This hub carries yaw torque, 114 Nm at peak, from a bevel gear to the rear leg of a robot shoulder's yoke. Measured along the yaw axis from the joint's centre, the gear ends at 33.5 mm, with six M4 threads on a 19 mm circle and three holes for 3 mm dowels between them. A ball bearing 30 x 47 x 9 sits from 31 to 40 mm and puts up to 2.7 kN on its inner ring. The leg lies from 43 to 52 mm, with a 33 mm bore, and six M3 threads and two 4 mm dowels on a 42.5 mm circle. An M6 screw must pass along the axis through hub and gear into an axle on the gear's far side, with its head inside the hub. Two ring-shaped circuit boards, fixed by M2 screws on a 36 mm circle, stand on the outer face. Five a year.

Gear, bearing and leg share one axis, so the hub is a stepped body turned from 7075. A 29.97 mm spigot fills the rest of the bearing's bore but for a gap of 0.2 mm at the gear, and the step to 32.97 mm backs its inner ring, and pilots the leg. A 50 mm flange, 4 mm thick, lies on the leg and takes its screws and dowels, and the boards' M2 threads.

The gap is there so that the step surely holds the ring. The ring stands 6.5 mm over the gear, but a bearing of this size may be 0.12 mm narrower. A spigot of 6.5 mm would then butt on the gear and leave the ring that much play. This one is 6.3 mm long and starts at 33.7 mm, which leaves 0.08 mm to the gear even then, so the M4 screws draw the step onto the ring alone. At 2 Nm they pull about 2.5 kN each, which puts some 170 MPa on the step's 87 mm².

Three hardened dowels carry the torque into the gear: 114 / (3 × 0.0095) = 4 kN each, without counting friction under the screws. They are pressed into the hub and slide into the gear. The web they sit in is 10.3 mm thick. Outside it the hub is bored to 27 mm, which just clears the M4 heads and leaves a 3 mm wall, at about 29 MPa of shear. A 7 mm hole in the middle passes the M6 screw.

CAD program (build123d, mm):

```python
"""Yaw hub."""

import math
from dataclasses import dataclass
from functools import cache
from build123d import *

LIMITS = {"base roll": (-160, 160), "shoulder pitch": (-45, 45), "shoulder yaw": (-45, 45), "elbow pitch": (-45, 135),
          "elbow roll": (-160, 160), "wrist pitch": (-45, 120), "wrist roll": (-160, 160)}
OVERRUN = 2  # degrees from the controller's limit to the end stop
PLAY = 0.03
PRESS = 0.01
PIN_TIGHT, PIN_LOOSE = 0.02, 0.03  # reamers under and over a pin's size
DRAW = 0.2  # the gap that the hub's screws leave at the gear, so that its step bears on the bearing's ring alone
LEAD = 0.3  # lead-in chamfer
THREAD_PITCH = {1.6: 0.35, 2: 0.4, 2.5: 0.45, 3: 0.5, 4: 0.7, 5: 0.8, 6: 1, 10: 1.5, 12: 1, 16: 1.5}
CLEARANCE = {1.6: 1.8, 2: 2.4, 2.5: 2.9, 3: 3.4, 4: 4.5, 5: 5.5, 6: 6.6}
UP, DOWN = (0, 0, 1), (0, 0, -1)


@dataclass(frozen=True)
class Bearing:
    name: str
    sold_as: str
    bore: float
    od: float
    width: float
    grams: float
    inner_share: float = 0.32

    seat = property(lambda b: round(b.od - PRESS, 2))
    sliding_seat = property(lambda b: round(b.od + PRESS, 2))
    journal = property(lambda b: round(b.bore + PRESS / (2 if b.bore < 10 else 1), 3))


B688 = Bearing("688", "BEARING 688", 8, 16, 5, 4)
B6801 = Bearing("6801", "BEARING 6801", 12, 21, 5, 6)
B6902 = Bearing("6902", "BEARING 6902", 15, 28, 7, 16)
B6903 = Bearing("6903", "deep-groove ball bearing 6903-2RS", 17, 30, 7, 18)
B6904 = Bearing("6904", "deep-groove ball bearing 6904-2RS, C0 3.7 kN", 20, 37, 9, 37)
B6905 = Bearing("6905", "deep-groove ball bearing 6905-2RS, C0 4.55 kN", 25, 42, 9, 42)
B6708 = Bearing("6708", "thin-section ball bearing 6708-2RS", 40, 50, 6, 23)
B6709 = Bearing("6709", "thin-section ball bearing 6709-2RS", 45, 55, 6, 25)
B6710 = Bearing("6710", "thin-section ball bearing 6710-2RS", 50, 62, 6, 34)
B6906 = Bearing("6906", "deep-groove ball bearing 6906-2RS", 30, 47, 9, 45)
B3804 = Bearing("3804", "double-row angular ball bearing 3804-2RS", 20, 32, 10, 22)
B3805 = Bearing("3805", "double-row angular ball bearing 3805-2RS", 25, 37, 10, 26)
B3806 = Bearing("3806", "double-row angular ball bearing 3806-2RS", 30, 42, 10, 30)
CRB20 = Bearing("CRB20", "crossed-roller bearing 20 x 36 x 8, sealed", 20, 36, 8, 40, 0.45)


@dataclass(frozen=True)
class Reducer:
    """A flat strain-wave component set."""
    name: str
    ratio: int
    od: float
    length: float
    rim: float  # width of the circular spline
    circle: float
    cup: float
    boss: float
    boss_t: float
    pilot: float
    boss_circle: float
    boss_screw: float
    boss_count: int
    shaft: float
    grams: float
    rated: float
    peak: float


SIZE_14 = Reducer("14", 100, 50, 11, 4.5, 44, 35.6, 23, 2.5, 10, 15.5, 3, 8, 11, 60, 5.4, 19)
SIZE_17 = Reducer("17", 100, 60, 12.5, 5, 54, 43, 28, 2.5, 11, 19.5, 4, 8, 11, 100, 16, 37)
SIZE_20 = Reducer("20", 100, 70, 14, 6, 62, 51, 33, 3, 15, 24, 4, 9, 11, 130, 28, 57)


@dataclass(frozen=True)
class Motor:
    """A frameless servo motor with its brake."""
    name: str
    od: float
    length: float
    gap: float
    shaft: float
    brake_od: float
    brake_circle: float
    brake_shaft: float
    rated: float
    peak: float
    per_amp: float
    grams: float
    brake_torque: float
    brake_grams: float
    twin: bool = False  # two discs under the same springs hold twice the torque


MOTOR_38_6 = Motor("38x6", 38, 15.5, 24, 14, 36, 30, 13, 0.1, 0.32, 0.09, 53, 0.3, 48)
MOTOR_38_12 = Motor("38x12", 38, 20.5, 24, 14, 36, 30, 13, 0.23, 0.76, 0.12, 89, 0.6, 55, True)
MOTOR_50_14 = Motor("50x14", 50, 25, 32, 14, 46, 39, 13, 0.5, 1.4, 0.18, 135, 0.75, 80)


@dataclass(frozen=True)
class Belt:
    """A polyurethane timing belt and its pulleys, 1:1."""
    name: str
    pitch: float
    teeth: int
    tip: float
    flange: float
    width: float
    back: float
    groove_w: float
    groove_depth: float
    groove_r: float
    idler: Bearing
    idler_sense: int  # 1 inside the loop, -1 on the belt's back
    idler_screw: float
    throw: float  # of the idler's eccentric


T2_5 = Belt("T2.5", 2.5, 41, 32.1, 36.5, 4, 0.7, 1.75, 1, 0.55, B688, -1, 3, 1.3)
T5 = Belt("T5", 5, 23, 35.8, 40.5, 6, 1, 3.2, 1.8, 1.05, B6903, 1, 4, 2)  # its steel cords are never bent backward
SEAT_WALL = 0.8
SEAT_RIM_GAP = 0.4
RING_GROOVE = (21.6, 0.6)


@dataclass(frozen=True)
class Differential:
    """One coupled joint. Heights count from the joint's centre, along the pitch axis or along the neck."""
    name: str
    half: float  # half the carrier's width
    barrel: float
    bore: float
    neck: float
    neck_top: float
    ring: float
    module: float
    teeth: int
    face: float
    main_bearing: Bearing
    side_bearing: Bearing
    neck_bearing: Bearing
    hub_circle: float
    hub_screw: float
    hub_count: int
    reducer: Reducer
    motor: Motor
    belt: Belt
    centres: float  # from the pitch axis to the motors' axis
    lean: float  # of that line, off the link's own
    lug: float
    plate: float  # half the cheek's width at the motor
    belt_length: float  # a stock length
    idler: tuple  # where that belt is taut, with the eccentric at mid-travel
    recess: float  # in the driven bevel, for the tail shaft
    tail_bearing: Bearing = None
    tail_z: float = 0

    pitch_r = property(lambda j: j.module * j.teeth / 2)
    back = property(lambda j: j.pitch_r + 2)
    trunnion_circle = property(lambda j: (j.barrel + max(j.bore, j.main_bearing.bore + 2)) / 2)
    main0 = property(lambda j: j.half + 4)
    main1 = property(lambda j: j.main0 + j.main_bearing.width)
    side0 = property(lambda j: j.half - 1)
    hub_end = property(lambda j: j.side0 + j.side_bearing.width)
    neck0 = property(lambda j: j.pitch_r + (8.5 if j.lean else 7))
    neck1 = property(lambda j: j.neck0 + j.neck_bearing.width)
    hub = property(lambda j: j.neck_bearing.bore + 3)  # of each bevel, behind its shim
    hub_top = property(lambda j: j.neck0 + (6 if j.lean else 2.5))
    hub_first = property(lambda j: 0 if j is ELBOW else 45)  # the angle of a screw; none lies over the roll's stop pin
    hub_seat = property(lambda j: j.neck1 + 4)  # under the heads of the hub's screws
    room = property(lambda j: j.back + 1.2)  # the carrier's ceiling over the driven bevel
    stop_z = property(lambda j: j.back + 3.3)
    stop_reach = property(lambda j: j.hub / 2 + ROLL_PIN[j][0])
    tail_end = property(lambda j: j.tail_z - j.tail_bearing.width)
    floor = property(lambda j: j.back - 3)  # of the driven bevel's recess
    neck_circle = property(lambda j: (j.neck + j.neck_bearing.od) / 2)
    neck_screw = property(lambda j: 2 if j.neck < 45 else 2.5)
    spline1 = property(lambda j: j.hub_end + j.reducer.length)
    spline0 = property(lambda j: j.spline1 - j.reducer.rim)
    cheek1 = property(lambda j: j.spline0 + 1.5)
    cheek0 = property(lambda j: j.cheek1 - 6)
    spigot = property(lambda j: j.cheek0 - 1.5)
    cover1 = property(lambda j: j.spline1 + 4)
    belt0 = property(lambda j: j.cover1 + 1.7)
    belt1 = property(lambda j: j.belt0 + j.belt.width)
    motor_bearing0 = property(lambda j: j.belt0 - 4.6 - B6801.width)
    block_radius = property(lambda j: j.motor.od / 2 + (2 if j.lean else 2.5))
    spider_height = property(lambda j: j.belt.width + 10.5)
    lugs = property(lambda j: [(u * j.lug, v * j.lug) for u in (1, -1) for v in (1, -1)])
    dowelled = property(lambda j: [(j.centres + u, v) for u, v in j.lugs if u < 0])
    limits = property(lambda j: LIMITS[f"{j.name.lower()} pitch"])
    mid_pitch = property(lambda j: sum(j.limits) / 2)
    swing = property(lambda j: j.limits[1] - j.mid_pitch + OVERRUN)  # from there to either end stop
    trunnion_turn = property(lambda j: j.mid_pitch - j.lean)  # so that at mid-pitch its ear points to the motors
    ear_r = property(lambda j: (j.ring + j.main_bearing.od) / 4)  # of the pitch stop's dowel
    input_bearing0 = property(lambda j: j.spline1 + SEAT_RIM_GAP + SEAT_WALL + RING_GROOVE[1])


WRIST = Differential("Wrist", 22, 58, 40, 43, 43, 62, 1.5, 24, 6.5, B6708, B3804, CRB20, 13, 2.5, 4, SIZE_14, MOTOR_38_6, T2_5, 53, 38, 16.5, 22, 210, (28, 18.8), 18, B6902, -19)
ELBOW = Differential("Elbow", 26, 66, 46, 51, 45, 72, 1.5, 28, 7, B6709, B3805, B6905, 16.5, 3, 6, SIZE_17, MOTOR_38_12, T2_5, 58, 33, 16.5, 22, 220, (33, 18.6), 28, B6904, -21)
SHOULDER = Differential("Shoulder", 30, 76, 52, 58, 41, 82, 2, 24, 8, B6710, B3806, B6906, 19, 4, 6, SIZE_20, MOTOR_50_14, T5, 129.5, 0, 21.5, 26, 375, (85, 10.5), 30)
HUB_PIN = 3
PIN = 4
ROLL_PIN = {ELBOW: (2.5, 6), WRIST: (2.7, 5.3)}  # how far the roll's stop dowel stands out, and its hole's depth; the wrist's keeps a wall to the leads' bore
NECK_HOLE = 7


@dataclass(frozen=True)
class Sensor:
    """The torque sensor behind a neck, with the ring boards that surround it."""
    joint: Differential
    cage: float
    bore: float
    window: float
    flange: float
    flange_t: float
    board: float
    board_circle: float
    screw: float
    holes: tuple  # circle, angles
    pins: tuple  # the same for its dowels
    pin: float
    standoff: float  # of the lowest board over the neck: the stack's screws pass 1.5 or more over those of the neck ring

    board0 = property(lambda s: s.joint.neck_top + s.standoff)
    flange0 = property(lambda s: s.board0 + RING_BOARDS * (BOARD_T + SPACER))
    top = property(lambda s: s.flange0 + s.flange_t)
    window_z = property(lambda s: s.board0 + 12)
    wall = property(lambda s: (math.sqrt(s.cage ** 2 - s.window ** 2) + math.sqrt(s.bore ** 2 - s.window ** 2)) / 4)  # to the middle of a window's side


BOARD_T = 1.6
SPACER = 5
RING_BOARDS = 4
WRIST_SENSOR = Sensor(WRIST, 28, 19, 11, 46, 4, 50, 36, 3, (38, (22.5, 112.5, 202.5, 292.5)), (38, (67.5, 247.5)), 3, 8.5)
YOKE_IN = 43
YOKE_T = 9
YOKE_W = 50
YOKE_OUT = YOKE_IN + YOKE_T
YAW_CIRCLE = 42.5
YAW_PILOT = 33
YAW_PINS = (60, 240)


def polar(radius, angle):
    return radius * math.cos(math.radians(angle)), radius * math.sin(math.radians(angle))


def bolt_circle(diameter, angles, z, first=0, centre=(0, 0)):
    """Points on a circle; angles is their count or their list."""
    if isinstance(angles, int):
        angles = [first + k * 360 / angles for k in range(angles)]
    return [(centre[0] + polar(diameter / 2, a)[0], centre[1] + polar(diameter / 2, a)[1], z) for a in angles]


def revolved(corners, mode=Mode.ADD, plane=Plane.XY):
    """Revolves (radius, height) corners about the plane's normal."""
    with BuildSketch(Plane(plane.origin, x_dir=plane.x_dir, z_dir=-plane.y_dir)) as section:
        with BuildLine():
            Polyline(*corners, close=True)
        make_face()
    return revolve(section.sketch, Axis(plane.origin, plane.z_dir), mode=mode)


def chamfered(outside, inside=(), lead=LEAD):
    """The half section of a turned body. Steps are (diameter, from, to), cones add the diameter at their end; outer corners are chamfered."""
    def run(steps):
        return [p for d, a, b, *end in steps for p in (Vector(d / 2, a), Vector((end[0] if end else d) / 2, b))]
    line = run(outside) + run(inside or [(0, outside[0][1], outside[-1][2])])[::-1]
    line = [p for k, p in enumerate(line) if (p - line[k - 1]).length > 1e-6]
    corners = []
    for k, p in enumerate(line):
        before, after = p - line[k - 1], line[(k + 1) % len(line)] - p
        size = min(lead, 0.4 * before.length, 0.4 * after.length)
        if p.X > 0 and size > 0.15 and before.normalized().cross(after.normalized()).Z > 0.99:
            corners += [p - before.normalized() * size, p + after.normalized() * size]
        else:
            corners.append(p)
    return [(p.X, p.Y) for p in corners]


def turned(outside, inside=(), lead=LEAD):
    revolved(chamfered(outside, inside, lead))


def mouths(points, way):
    return Locations(*[Plane(p, z_dir=way).location for p in points])


def drilled(points, way, diameter, depth, mode=Mode.SUBTRACT):
    with mouths(points, way):
        Cylinder(diameter / 2, depth, align=(Align.CENTER, Align.CENTER, Align.MIN), mode=mode)


def tapped(points, way, size, depth, through=False):
    """Threads at the major diameter; a blind one has its core drilled on past the tap."""
    drilled(points, way, size, depth)
    if not through:
        drilled(points, way, size - THREAD_PITCH[size], depth + 2.5 * THREAD_PITCH[size])


def hub_pins(j, z):
    """The dowels that carry the driven bevel's torque, between its screws."""
    return bolt_circle(j.hub_circle, 3 if j.hub_count == 6 else 4, z, j.hub_first + 180 / j.hub_count)


def hub_screws(j, z):
    return bolt_circle(j.hub_circle, j.hub_count, z, j.hub_first)


@cache
def make_yaw_hub():
    """Joins the yoke's rear leg to the shoulder's driven bevel, through the neck bearing."""
    j, top = SHOULDER, YOKE_OUT + 4
    with BuildPart() as hub:
        turned([(j.neck_bearing.bore - PLAY, j.hub_top + DRAW, j.neck1), (YAW_PILOT - PLAY, j.neck1, YOKE_OUT), (YOKE_W, YOKE_OUT, top)], [(NECK_HOLE, j.hub_top + DRAW, j.hub_seat), (27, j.hub_seat, top)])
        drilled(hub_screws(j, j.hub_top), UP, CLEARANCE[j.hub_screw], j.hub_seat - j.hub_top)
        drilled(hub_pins(j, j.hub_top), UP, HUB_PIN - PIN_TIGHT, j.hub_seat - j.hub_top)
        drilled(bolt_circle(YAW_CIRCLE, YAW_PINS, top), DOWN, PIN + PIN_LOOSE, 4)
        drilled(bolt_circle(YAW_CIRCLE, 6, top, 30), DOWN, CLEARANCE[3], 4)
        tapped(bolt_circle(WRIST_SENSOR.board_circle, 2, top), DOWN, 2, 4, through=True)
    return hub.part


def point(frame, p=(0, 0, 0)):
    return [round(v, 4) for v in (frame * Pos(*p)).position]


def run(body, frame, *corners):
    return [(body, Vector(point(frame, corner))) for corner in corners]


result = make_yaw_hub()
```
